Nobody may touch the terminals of the kicker's capacitor, which hold 380 V. Design the cover. Measure from the can's axis and top face.

The can is 77 mm across, upright, with a 2 mm rounded rim. Two terminals stand 16 mm to either side of the axis, and with their screws are 10 high. A resistor lies beside them, out to 29 from the axis and 15 high. One sheathed cable of 6.3 mm comes straight down on the axis, through an M12 gland with an 18 mm nut, 6 thick, inside. Its wires need room to spread below. A 10 mm signal lamp must show on top; it reaches 22 below the surface, on the side away from the resistor.

The can may release gas. A metal plate stands 42 mm from the axis on one side. Vibration mustn't shake the cover off. Six a year.

The cover has to insulate, fit a round can and hold two fittings, six times a year. Nylon powder printing makes it in one piece without a mould.

A skirt reaches 12 mm down the can with 0.3 mm play all round, and is glued there. Its wall is 2.5 mm, so the outside radius is 41.3 mm, 0.7 mm from the metal plate. Above the can the inside narrows to 35 mm radius. That step stands on the can's rim and sets the height.

The space inside is 34 mm high. The gland's nut takes 6 mm of it, and 18 mm remain over the terminal screws for the wires. The gland's hole is 12.3 mm, on the axis. The lamp's is 10.3 mm, 24 mm out, opposite the resistor. Two 2.5 mm holes beside the lamp let gas out and are too small for a finger.

CAD program (OpenSCAD, mm):

```openscad
// Terminal cap. It stands on the can's rim, over terminals and bleeder; two small holes vent it.

$fn = 192;

CAPACITOR_D = 77;
CAP_H = 34;
CAP_T = 2.5;
CAP_SKIRT = 12;
CAP_PLAY = 0.3;
LAMP_AT = [0, -24];
LAMP_D = 10;

eps = 0.01;

seat = CAPACITOR_D / 2 + CAP_PLAY;
room = CAPACITOR_D / 2 - 3.5;

// A hole through the top of the cap.
module bore(d) {
    translate([0, 0, CAP_H - eps])
        cylinder(d = d, h = CAP_T + 2 * eps);
}

difference() {
    rotate_extrude()
        polygon([
            [seat, -CAP_SKIRT],
            [seat + CAP_T, -CAP_SKIRT],
            [seat + CAP_T, 1],
            [room + CAP_T, 4],
            [room + CAP_T, CAP_H + CAP_T],
            [0, CAP_H + CAP_T],
            [0, CAP_H],
            [room, CAP_H],
            [room, 0],
            [seat, 0]
        ]);

    bore(12 + CAP_PLAY);
    translate(LAMP_AT) bore(LAMP_D + CAP_PLAY);
    for (s = [-1, 1])
        rotate([0, 0, s * 45]) translate(LAMP_AT) bore(2.5);
}
```
